On the front of an industrial chiller a coloured film marks out the control field round the display, lamps and keys, and it is wiped clean often. It lies on 120 × 150 mm of flat painted panel, and from the field's middle, right and up, it leaves free a display of 64 × 25 mm at (0, 37.5), lamps of 32 × 7 at (−31.5, −1.5), (−31.5, −14.5) and (−31.5, −27.5), keys of 35 × 10 at −30 and 9 across, −45 and −58.5 up, keys of 14 × 8 at (40.5, −9) and (40.5, −30.5), and one of 14 × 23 at (40.5, −52). These are the sizes of the panel's openings, and each key is smaller than its own by 0.3 mm all round. The keys stand 1 mm above the panel and travel 0.25 mm; 400 films are needed a year.

PET sheet stands up to wiping and cuts cleanly by laser, so 400 films a year need no cutting die. The film is glued to the panel.

Its thickness follows from the keys. At 0.5 mm it leaves them 0.5 mm proud, and still 0.25 mm proud when pressed, so a finger can find them and push them home. A 1 mm film would lie level with their tops.

The outline is 104 × 132 mm. That leaves 4.5 mm of film outside the keys at left and right and 2.5 mm below the lowest ones, which is the narrowest strip to be glued. The outer corners are rounded to 4 mm, because a sharp corner lifts first under a cloth.

The eleven openings match the panel's and so leave the same 0.3 mm round each key: the film neither rubs on a moving key nor covers a lamp. Key and lamp openings have 2 mm corners, the display's 0.6 mm.

The part in CadQuery (millimetres):

```python
"""Keypad film."""

import cadquery as cq

KEYPAD_SIZE = (104, 132)
FILM = 0.5
DISPLAY_V = 37.5
WINDOW = (64, 25)
LAMP, LAMPS = (32, 7), [(-31.5, -1.5 - 13 * k) for k in range(3)]
WIDE_KEY, WIDE_KEYS = (35, 10), [(u, v) for u in (-30, 9) for v in (-45, -58.5)]
RUN_KEY, RUN_KEYS = (14, 8), [(40.5, -9), (40.5, -30.5)]
CURSOR_KEY, CURSOR_KEYS = (14, 23), [(40.5, -52)]
KEYS = ((WIDE_KEY, WIDE_KEYS), (RUN_KEY, RUN_KEYS), (CURSOR_KEY, CURSOR_KEYS))


def pad(size, r, places):
    """Rectangles with round corners, as thick as the film."""
    return (
        cq.Workplane("XY")
        .pushPoints(places)
        .rect(*size)
        .extrude(FILM)
        .edges("|Z")
        .fillet(r)
    )


film = pad(KEYPAD_SIZE, 4, [(0, 0)]).cut(pad(WINDOW, 0.6, [(0, DISPLAY_V)]))
for size, spots in (*KEYS, (LAMP, LAMPS)):
    film = film.cut(pad(size, 2, spots))

result = film
```
